The evaporator's exhaust fan needs an outlet plate that carries the hose spigot. We build 200 instruments a year, with one plate in each.

Take the fan's axis and its outlet face as datum. The fan is 80 mm square with a 76 mm bore, and M4 screws pass through its corners on a 71.5 mm square. The screws' heads, 7 mm across and 4 mm high, bear on your plate. The spigot is a tube of 80 mm outside and 77 mm inside diameter, fixed square to the plate on the same axis. The cabinet's rear panel starts 12.8 mm behind the fan.

About 1000 L/min passes, carrying solvent vapour. The fan can give 110 Pa in all, and most of that is for the hose. With the hose off, a 12 mm test finger must not reach the blades. The hose is pushed on with up to 30 N.

One flat plate can do three jobs here: hold the spigot, clamp to the fan and guard the blades. I cut it by laser from 2 mm 304 and passivate it after welding, since vapour passes through it.

The plate is 86 mm square. That leaves a 3 mm ledge outside the 80 mm tube for the weld. Four 4.5 mm holes match the fan, and their screw heads stay 7 mm clear of the tube.

The guard is cut from the same sheet: seven slots 9 mm wide, with 2 mm bars between them. A 12 mm finger can't enter. The slots' lengths, from 20 to 76 mm, follow the fan's bore, so they use its full width and stay inside the tube. They leave about 3300 mm² open. At 1000 L/min the air passes at 0.0167 / 0.0033 = 5 m/s, a dynamic pressure of about 15 Pa.

The model, in OpenSCAD:

```openscad
// Spigot flange.

$fn = 96;

BASE_T = 2;
FAN_W = 80;
FAN_BORE = 76;
FAN_PITCH = 71.5;
FAN_HOLES = [for (x = [-FAN_PITCH / 2, FAN_PITCH / 2], y = [-FAN_PITCH / 2, FAN_PITCH / 2]) [x, y]];
SLOTS = [20, 59, 72, FAN_BORE, 72, 59, 20];


module holes(places, d) {
    for (p = places)
        translate(p) circle(d = d);
}


// A rectangle (width, height, corner radius), grown all round.
module rounded(size, grow = 0) {
    offset(r = size[2] + grow)
        square([size[0] - 2 * size[2], size[1] - 2 * size[2]], center = true);
}


module slot(length, width) {
    hull()
        for (side = [-1, 1])
            translate([side * (length - width) / 2, 0]) circle(d = width);
}


translate([0, BASE_T, 0])
    rotate([90, 0, 0])
        linear_extrude(BASE_T)
            difference() {
                rounded([FAN_W, FAN_W, 4], 3);
                for (row = [-3:3])
                    translate([0, 11 * row]) slot(SLOTS[row + 3], 9);
                holes(FAN_HOLES, 4.5);
            }
```
